- A loose cover over the switch well on top of a delivery robot. It hides service buttons from guests, but leaves the emergency stop free at all times.
- Datum: the middle of the well's floor. Y points to the guest.
- Well: 178.7 × 84.7 at the floor, corners about R11, walls opening by 1 degree a side. A cove of R1.5 runs round the floor.
- The surface round the well is 20.4 above the floor at the middle, and falls 2.4 degrees toward the guest. The cover should lie flush.
- Stop switch: centre at y = −11, head 30 across, its top 31 above the floor.
- Buttons at x ±38, y −11, and a port at y = 21, up to 2 high.
- Staff lift it off without tools; guests may press on it.
- 2,000 a year.

Flush, light and easy to lift: a thin cap that stands on its own skirt does this without hinge or clip. It is moulded in ABS, 2.5 mm thick.

The foot measures 178 × 84, which leaves 0.35 a side, enough to centre the lid. Its skirt leans inward by 1 degree while the well opens, so the gap grows to about 1 mm at the top and the lid doesn't jam. A 1.2 chamfer round the foot clears the well's cove; a square edge would ride on it and stand proud.

The roof follows the 2.4 degree slope. Round the stop is a 46 mm hole, 8 more than the head on every side. The head stands 10 above the lid, so a flat hand strikes it first. The buttons stay covered.

Two 20 mm holes at x ±68 take a finger each. They're far enough apart to lift the lid level.

The part in FreeCAD (millimetres):

```python
"""Button lid. It keeps guests from the power and release buttons, leaves the stop button free, and lifts off by two finger holes."""

from math import radians, tan
import FreeCAD as App
import Part
from FreeCAD import Vector

SIDES = (-1, 1)
draft = 1
top_z = 1029
top_slope = 2.4
well_size, well_y, well_z, well_corner = (180, 86), -105, 1013, 12
stop_at = (0, -116)
stop_head = 30
finger_x, finger_d = 68, 20
lid_wall, lid_chamfer = 2.5, 1.2  # the chamfer clears the cove round the well's floor


def slope(angle):
    return tan(radians(angle))


top_face = App.Placement(Vector(0, 0, top_z), App.Rotation(Vector(1, 0, 0), -top_slope))


def rounded(w, h, r, z=0):
    x, y = w / 2 - r, h / 2 - r
    centres = [(x, y), (-x, y), (-x, -y), (x, -y)]
    arcs = [
        Part.makeCircle(r, Vector(cx, cy, z), Vector(0, 0, 1), 90 * i, 90 * (i + 1))
        for i, (cx, cy) in enumerate(centres)
    ]
    edges = []
    for i, arc in enumerate(arcs):
        following = arcs[(i + 1) % 4]
        start = arc.valueAt(arc.LastParameter)
        end = following.valueAt(following.FirstParameter)
        edges += [arc, Part.makeLine(start, end)]
    return Part.Wire(edges)


lid_plane = App.Placement(top_face.Base - Vector(0, well_y, well_z), top_face.Rotation)


def lid_body(inset):
    height = 40
    w, h = [size - 2 - 2 * inset for size in well_size]
    r = well_corner - 1 - inset
    shrink = height * slope(draft)
    bottom = rounded(w, h, r)
    top = rounded(w - 2 * shrink, h - 2 * shrink, r - shrink, height)
    body = Part.makeLoft([bottom, top], True, True)

    above = Part.makeBox(400, 400, 100, Vector(-200, -200, -inset))
    above.Placement = lid_plane
    body = body.cut(above)

    top_edges = max(body.Faces, key=lambda f: f.CenterOfMass.z).Edges
    return body.makeFillet(1.5 * lid_wall - inset, top_edges)


lid = lid_body(0)
lid = lid.makeChamfer(lid_chamfer, min(lid.Faces, key=lambda f: f.CenterOfMass.z).Edges)
lid = lid.cut(lid_body(lid_wall))
lid = lid.cut(Part.makeCylinder(stop_head / 2 + 8, 40, Vector(stop_at[0], stop_at[1] - well_y, 0)))
for s in SIDES:
    lid = lid.cut(Part.makeCylinder(finger_d / 2, 40, Vector(s * finger_x, 0, 0)))

result = lid
Part.show(result)
```
